A rescue quadcopter lands on four straight legs, splayed 16° from vertical, which must keep its arms' axes at least 225 mm above the deck. Measured along the leg from a point 17.5 mm below the arm's axis, a 16.2 mm socket runs from its mouth at 27 mm to its bottom at 5 mm, with an M3 cross screw at 16 mm; at the other end a rubber foot grips a 16 mm outside diameter and puts the centre of its ball, 9.5 mm in radius, 1 mm past the leg's end. A landing on a boat pushes up with 243 N at each foot, in salt spray, and we use 200 legs a year.

Socket and foot both ask for 16 mm round, which is a stock tube size. 6061-T6 tube is sawn, chamfered outside by 0.3 mm so that it enters both, cross-drilled and anodised.

Length follows from height. At 205 mm the ball's centre lies 211 mm down the leg. The arms then stand 17.5 + 211 × cos 16° + 9.5 = 230 mm above the deck, 5 mm more than asked.

The splay turns the landing into bending, worst at the socket's mouth. The foot's centre is 184 mm further on, so the lever is 184 × sin 16° = 50.7 mm and the moment 12.3 N m. A 1 mm wall has a section modulus of 166 mm³, which gives 74 MPa, and about 5 MPa of compression comes on top. That is well under yield.

The 3.4 mm screw hole lies 11 mm from the upper end, inside the socket, away from the highest stress.

The model, in CadQuery:

```python
"""Leg tube. z = 0 is its upper end, at the socket's bottom, 5 mm along the leg from the brief's datum; +z runs down the leg to the foot."""

import cadquery as cq

M3_CLEAR = 3.4
TUBE_EDGE = 0.3
LEG_D = 16
LEG_WALL = 1
LEG_L = 205
LEG_SEAT = 5
LEG_SCREW_AT = 16

tube = (
    cq.Workplane("XY")
    .circle(LEG_D / 2)
    .circle(LEG_D / 2 - LEG_WALL)
    .extrude(LEG_L)
    .edges("%CIRCLE")
    .edges(cq.selectors.RadiusNthSelector(-1))
    .chamfer(TUBE_EDGE)
)

screw_hole = (
    cq.Workplane("XZ", origin=(0, 0, LEG_SCREW_AT - LEG_SEAT))
    .circle(M3_CLEAR / 2)
    .extrude(LEG_D, both=True)
)

result = tube.cut(screw_hole)
```
